Cans roll back down our shaking sieve. I'd like strips standing on the screens that let litter climb to the rear but not return.

A screen is 1.5 mm stainless steel, 500 mm long, and rises 12 degrees to the rear. It has 5 mm slots running lengthwise with 5 mm webs between, and your strip stands on one web. Starting from the screen's front edge, you can use 50 to 495 mm. Stay under 40 mm high, so that bottles still pass beneath a cross member.

The sieve throws its load 25 mm back and 22 up, 428 times a minute. The biggest litter is a 66 mm can. Every gram shakes too, so keep it light. Sand scours everything, and salt water follows. There are four strips to a screen and three screens to a machine: 240 a year.

I make it a saw-tooth strip, cut flat by laser from 1.5 mm 304. That matches the screen for welding, is light, and needs no coating for the sand to strip off. On a 5 mm web it leaves 1.75 mm free each side, so no slot is covered.

There are eight teeth at 54 mm pitch, 432 mm in all. Each rises from 3 to 18 mm toward the rear and then drops straight. The ramp is 15.5 degrees, and with the screen's 12 litter has to climb 27.5. The sieve throws it at about 41 degrees, so it gets over. Coming back, a can meets a 15 mm step, nearly half its own radius, and stays.

The 3 mm left at the low points joins the teeth into one piece with a continuous foot. At 18 mm it is well under the height allowed.

CAD program (build123d, mm):

```python
"""Riffle. A saw-tooth strip that stands on a screen.
Drawn lying flat: x runs rearward from the strip's front end, which stands 58 mm behind the screen's front edge, and y is the height above the screen."""

import math
from build123d import *

UP = (0, 0, 1)
SCREEN_T = 1.5
RIFFLE_PITCH = 54
RIFFLE_TEETH = 8
RIFFLE_H = (3, 18)


def outline(points, plane=Plane.XY):
    """A sketch through corners (u, v), or (u, v, radius) where they are rounded."""
    runs = []
    for before, here, after in zip([points[-1], *points], points, [*points[1:], points[0]]):
        p = Vector(*here[:2])
        if len(here) > 2 and here[2]:
            a, b = (Vector(*before[:2]) - p).normalized(), (Vector(*after[:2]) - p).normalized()
            half, r = math.acos(a.dot(b)) / 2, here[2]
            runs.append([p + a * (r / math.tan(half)), p + (a + b).normalized() * (r / math.sin(half) - r), p + b * (r / math.tan(half))])
        else:
            runs.append([p])
    edges = []
    for run, following in zip(runs, [*runs[1:], runs[0]]):
        if len(run) > 1:
            edges.append(Edge.make_three_point_arc(*run))
        if (following[0] - run[-1]).length > 1e-6:
            edges.append(Edge.make_line(run[-1], following[0]))
    return plane * Face(Wire(edges))


teeth = [((k + j) * RIFFLE_PITCH, h) for k in range(RIFFLE_TEETH) for j, h in enumerate(RIFFLE_H)]
with BuildPart() as riffle:
    extrude(outline([(0, 0), (RIFFLE_TEETH * RIFFLE_PITCH, 0), *teeth[::-1]]), SCREEN_T, UP)

result = riffle.part
```
